Dirt and spills fall through the slot round a vehicle's turntable, and electronics lie underneath. Design the floor of a gutter that catches them. Its two upright walls are separate parts.

- Datum: the turntable's axis, x forward. The slot runs from 530 to 534 mm in diameter.
- The lift rises through the middle and needs 480 mm clear.
- The battery lifts out past it, 274 mm behind the axis.
- The deck frame above has a 546 mm round opening that widens fore and aft to 724 × 532 mm. Four M4 screws come down through it at (±105, ±282).
- With the turntable off, the gutter must come out upward while the frame stays in place.
- Nothing lies below (-200, -168), so it can drain there.

Yearly need: 150.

The slot sits at a radius of 265 to 267 mm, so the floor has to reach past that and still miss the battery. A ring of 540 mm outside and 502 mm inside does both: it clears the battery by 4 mm and leaves room for an inner wall outside the lift's 480 mm.

It carries little, so 2 mm of 5052 aluminium is enough. It is cut by laser and takes the welded walls well.

Four rounded ears, 24 mm wide, reach out under the frame to the screws. Their 7.1 mm holes take pressed-in threaded standoffs, which hang the ring below the frame. With the screws and the battery out, a quarter turn brings the ears under the long part of the frame's opening, and the ring lifts out.

A 10 mm drain hole sits at (-200, -168), in the middle of the gutter's floor.

CAD program (FreeCAD, mm):

```python
"""Well ring."""

import math

import FreeCAD as App
import Part
from FreeCAD import Vector

WALL_T = 2
WELL_D, WELL_OUTER = 498, 540
WELL_EAR = 24
CLINCH_HOLE = 7.1
WELL_SCREWS, DRAIN_AT = [(x, y) for x in (-105, 105) for y in (-282, 282)], [(-200, -168)]  # it drains where nothing lies below


def rod(d, z0, z1, x=0, y=0):
    return Part.makeCylinder(d / 2, z1 - z0, Vector(x, y, z0))


def ear(x, y):
    r = WELL_EAR / 2
    root = y - math.copysign(2 * WELL_EAR, y)
    a, b = Vector(x - r, root, 0), Vector(x - r, y, 0)
    c, d = Vector(x + r, y, 0), Vector(x + r, root, 0)
    tip = Vector(x, y + math.copysign(r, y), 0)
    outline = Part.Wire([
        Part.makeLine(a, b),
        Part.Arc(b, tip, c).toShape(),
        Part.makeLine(c, d),
        Part.makeLine(d, a),
    ])
    return Part.Face(outline).extrude(Vector(0, 0, WALL_T))


def make_well_ring():
    """The ledge under the table. Without its four screws it turns free of the deck frame and lifts out."""
    ring = rod(WELL_OUTER, 0, WALL_T)
    ring = ring.multiFuse([ear(x, y) for x, y in WELL_SCREWS]).removeSplitter()  # ears
    holes = [rod(WELL_D + 2 * WALL_T, -1, WALL_T + 1)]
    holes += [rod(CLINCH_HOLE, -1, WALL_T + 1, x, y) for x, y in WELL_SCREWS]
    holes += [rod(10, -1, WALL_T + 1, x, y) for x, y in DRAIN_AT]
    return ring.cut(holes).removeSplitter()


result = make_well_ring()
Part.show(result)
```
